Inside a pair of locking pliers, a slider must run freely along a plain rod and then jam at any point. Six like plates, threaded on the rod in the slider's pocket, do this by tilting. Positions are from the rod's axis, with "up" toward the handle's back.

- Rod: 8.00 mm, hard and ground.
- All six share a pocket 16.5 mm long. Room for each plate: 13 mm wide, 14 mm up, 10.4 mm down. Beyond 4.2 mm down the sides slope in, to 8 mm wide at the bottom. At 12.4 mm up the handle's round back leaves a width of 11.7 mm.
- Sliding: a ridge pushes the stack 1.8 mm below the axis. The plates must slide at any friction up to 0.3.
- Locking: a cam 4 mm wide pushes the front plate 9 mm below the axis with 6.5 kN. The stack must hold at a friction of 0.1.
- A light spring presses 10.3 mm above the axis to keep the plates tilted.
- Everything is oily.
- 600,000 plates a year.

A tilted plate pushed at a distance e off the axis jams when friction exceeds land / (2e), where the land is the length of bore that bears. A land of 1.3 mm gives 0.36 at 1.8 mm, so it slides, and 0.07 at 9 mm, so it holds.

The plate itself is 2.5 mm thick for strength. Countersinks of 0.6 mm on both sides cut the bore down to that land. Six plates take 15 mm of the pocket and leave room to tilt. The 8.03 mm hole lets each one lean 0.03 / 1.3 rad, or 1.3°.

Each land edge presses on the rod with 6.5 × 9 / 1.3 / 6 = 7.5 kN. That calls for 42CrMo4 at 54 HRC. The plates are blanked, drilled, hardened and honed in stacks, because a plate with a larger hole would leave its share to the others.

The outline is 12.6 mm wide round the bore. It has a head 12.4 mm up for the spring and a 7.6 mm tail reaching 10.2 mm down, past the cam's line.

The part in CadQuery (millimetres):

```python
"""Lock plate."""

import cadquery as cq

lock_t = 2.5
lock_land = 1.3
lock_hole = 8.03
lock_half, lock_top, lock_shoulder, tail_w, lock_tail = 6.3, 12.4, -4, 7.6, -10.2

right = [(tail_w / 2, lock_tail), (lock_half, lock_shoulder), (lock_half, lock_top)]
left = [(-x, y) for x, y in reversed(right)]

result = (
    cq.Workplane("XY", origin=(0, 0, -lock_t / 2))
    .polyline(right + left)
    .close()
    .extrude(lock_t)
    .edges("|Z and (not <Y) and (not >Y)").fillet(3)
    .edges("|Z and <Y").fillet(1.3)
    .edges("|Z and >Y").fillet(5)
    .faces(">Z").workplane(origin=(0, 0, 0))
    .hole(lock_hole)
    .edges()
    .filter(lambda e: e.geomType() == "CIRCLE" and abs(e.radius() - lock_hole / 2) < 1e-3)
    .chamfer((lock_t - lock_land) / 2)
)
```
